Background: a pawl in the lever of a pipe cutter must stay on the blade's teeth, and the lever must reopen by itself after each squeeze. One spring does both.

Datum: the pawl's pin, x along the lever at rest.
- The pin is 5.4 mm thick. The pawl's legs leave 11.3 mm between them, centred.
- A 3 mm rivet fixed in the lever stands at (6, 6).
- The pawl's legs are 2 mm thick. At rest, the rear edge of one can be pushed at about (2, −14).
- During a squeeze the pawl turns 59° anticlockwise against the lever.
- Moment: at least 130 N·mm at rest, to lift the lever's weight; at most 400 N·mm at full squeeze, to spare the hand.

Yearly need: 50,000.

The space is a short length of pin between two legs, so this is a torsion coil on the pin, in 1.4 mm spring wire.

With a mean diameter of 9.5 mm and 6.3 turns, it is 10.6 mm long and fits the 11.3 mm gap. Counting the legs as a quarter turn, the rate is 206,000 × 1.4⁴/(64 × 9.5 × 6.55) = 199 N·mm per radian, or 3.5 per degree. A preload of 45° gives 156 N·mm at rest. The squeeze adds 59° and brings it to about 360 N·mm, with 1340 MPa in the wire.

It is wound right-handed, so the squeeze closes the coil. The bore of 8.1 mm leaves room for that. It also lets the legs push the coil 1.3 mm off centre against the pin, and the winding is set for that position.

One straight leg bears on the rivet. The other ends in a hook that turns outward over the rear edge of the pawl's leg.

CAD program (CadQuery, mm):

```python
"""Drive spring, drawn as fitted with the lever at rest; free, it is wound 45 degrees less.

The origin is on the coil's axis, at the wire's centre where the coil starts. In the lever the spring is turned
91 degrees anticlockwise, with its origin at (0.75, -1.07) from the pawl's pin and 4.6 below the middle of the gap.
"""

from math import copysign, cos, radians, sin
import cadquery as cq

DRIVE_SPRING = dict(wire=1.4, radius=4.75, pitch=1.45, wound=2276, leg=10, arm=10.8, hook=1.3, preload=45)  # it also reopens the lever
HOOK_R = 1.5


def spring_path(wire, radius, pitch, wound, leg, arm, hook, preload):
    """The wire's centre line: a straight leg, the coil from the x axis upward, and a leg that ends in a hook."""
    start, up = copysign(1, wound), cq.Vector(0, 0, 1)
    angle, height = radians(wound), pitch * abs(wound) / 360
    way = cq.Vector(-sin(angle), cos(angle), 0) * start
    top = cq.Vector(radius * cos(angle), radius * sin(angle), height)

    straight = cq.Workplane("XY").moveTo(radius, -start * leg).lineTo(radius, 0).wire().val()
    turns = cq.Wire.makeHelix(pitch, height, radius, lefthand=wound < 0)
    hooked = (
        cq.Workplane(cq.Plane(origin=top, xDir=way, normal=way.cross(up)))
        .moveTo(0, 0)
        .lineTo(arm, 0)
        .tangentArcPoint((HOOK_R, HOOK_R))
        .vLine(hook)
        .wire()
        .val()
    )
    return straight, turns, hooked


def sweep_wire(path, way, wire):
    """Round wire along a path, its first section square to the given way."""
    section = cq.Plane(origin=path.startPoint(), normal=way)
    return cq.Workplane(section).circle(wire / 2).sweep(path, isFrenet=True)


sizes = DRIVE_SPRING

straight, turns, hooked = spring_path(**sizes)
coil = sweep_wire(turns, straight.tangentAt(0), sizes["wire"])

result = (
    coil
    .union(sweep_wire(straight, straight.tangentAt(0), sizes["wire"]))
    .union(sweep_wire(hooked, hooked.tangentAt(0), sizes["wire"]))
)
```
